A camera head turns endlessly round this fixed spindle, outdoors. Zero is the base's top face; heights run upward.

The base has a 50 mm pilot bore and four M5 screws from below at radius 31.5. A slip-ring capsule of 22 enters from below to height 22, its rotor to 31; its 44 mm flange seats at −4 with three M3 screws at radius 17.5. An 11.5 mm tube with the leads turns above it, and its head rests on the spindle's end at 141.

Round the spindle sit a lip seal for 48 (12 to 20), bearings of 40 bore (20 to 35, 60 to 75) with a sleeve between their inner rings, a spacer of 40 bore (75 to 87), a worm wheel of 25 bore with a 6 mm key (87 to 107), an encoder ring of 25 bore (107 to 131) and an M25 × 1.5 nut (131 to 138). A hand on a camera gives 44 N m, tipping the head or twisting it against the worm wheel; the drive gives 8. Sixty a year.

Everything sits on one axis and the seal runs in the wet, so the spindle is turned from stainless 303 and ground at the bearing and seal seats.

Diameters fall upward, 76, 48, 40 and 25, so each piece drops on from above. The nut clamps the whole stack down onto the shoulder at height 20. The 76 mm flange is 8 thick and takes the base's M5 screws in tapped holes; a 49.95 spigot below centres it. Rain can stand 2.5 deep round the flange before it drains from the base, and through a bare joint it would seep down toward the slip ring. So an unbroken bead of neutral-cure silicone sealant goes under the flange at fitting, all round outside the screws and clear of their threads. The flange has 3.5 mm of flat face there; the bead is thin and lies near the rim, so that the surplus comes out at the edge. It cures before the head goes out in the rain, and whoever parts the joint lays a new one.

The bore is 22.5 up to height 34 for capsule and rotor, then 12, which gives the turning tube 0.5 of play. The keyed 25 mm part is weakest: 44 N m of twist gives 44,000 / 2,900 mm³ = 15 MPa before the keyway.

The 6 mm keyway is 3.5 deep and leaves 3 mm of wall over the bore. An undercut below the thread lets the nut run down onto the encoder ring.

CAD program (CadQuery, mm):

```python
"""Pan spindle. Zero is where the head's pan and tilt axes cross, 183 above the base's top face."""

import cadquery as cq

PITCH = {3: 0.5, 4: 0.7, 5: 0.8, 6: 1, 8: 1.25, 10: 1.5}  # ISO 261 coarse
SLIDE = 0.02  # each bearing is tight by one ring (N7 or k5), and slides by the other (H7 or g6)
KEY = 6
KEY_SINK = 3.5
PAN_PAD = -106
WHEEL_KEY = (20, 16)
PAN_KEY = (25, PAN_PAD + WHEEL_KEY[0], WHEEL_KEY[1])  # a hollow shaft takes the next smaller key
SPINDLE_BORE, SPINDLE_TOP = 12, -42
PAN_JOURNAL = 40 - SLIDE
PAN_SPINDLE = [(22.5, -187, 0.5), (49.95, -187, 0.5), (49.95, -183), (76, -183, 0.5), (76, -175, 0.5), (48, -175), (48, -163, 1), (PAN_JOURNAL, -163), (PAN_JOURNAL, -97, 0.5),
               (25, -97), (25, -53), (22.6, -53), (22.6, -50), (25, -50), (25, SPINDLE_TOP, 1), (SPINDLE_BORE, SPINDLE_TOP, 1), (SPINDLE_BORE, -149), (22.5, -149)]


def spindle_screws(z):
    return cq.Workplane("XY", origin=(0, 0, z)).polarArray(31.5, 45, 360, 4)


def slip_ring_screws(z):
    return cq.Workplane("XY", origin=(0, 0, z)).polarArray(17.5, 0, 360, 3)


def tap(places, m, depth):
    """Blind tapped holes, drilled three pitches past the thread."""
    thread = places.circle(m / 2).extrude(depth)
    return thread.union(places.circle((m - PITCH[m]) / 2).extrude(depth + 3 * PITCH[m], combine=False))


def corners(section):
    """A turned section as (radius, z) points, with its chamfers."""
    points, plain = [], [cq.Vector(d / 2, z) for d, z, *_ in section]
    for k, (_, _, *edge) in enumerate(section):
        here, sides = plain[k], (plain[k - 1], plain[(k + 1) % len(plain)])
        points += [here + (side - here).normalized() * edge[0] for side in sides] if edge else [here]
    return [(round(p.x, 4), round(p.y, 4)) for p in points]


def turn(section):
    return cq.Workplane("XZ").polyline(corners(section)).close().revolve(360, (0, 0, 0), (0, 1, 0))


def shaft_keyway(shaft, middle, length, sink=KEY_SINK):
    floor = cq.Plane(origin=(shaft / 2 - sink, 0, middle), xDir=(0, 0, 1), normal=(1, 0, 0))
    return cq.Workplane(floor).slot2D(length, KEY).extrude(KEY)


def make_pan_spindle():  # fitted with a bead of silicone under its flange, outside the screws, against the rain that stands round it
    return (
        turn(PAN_SPINDLE)
        .cut(shaft_keyway(*PAN_KEY))
        .cut(spindle_screws(-183).circle(5 / 2).extrude(8))
        .cut(tap(slip_ring_screws(-187), 3, 7))
    )


result = make_pan_spindle()
```
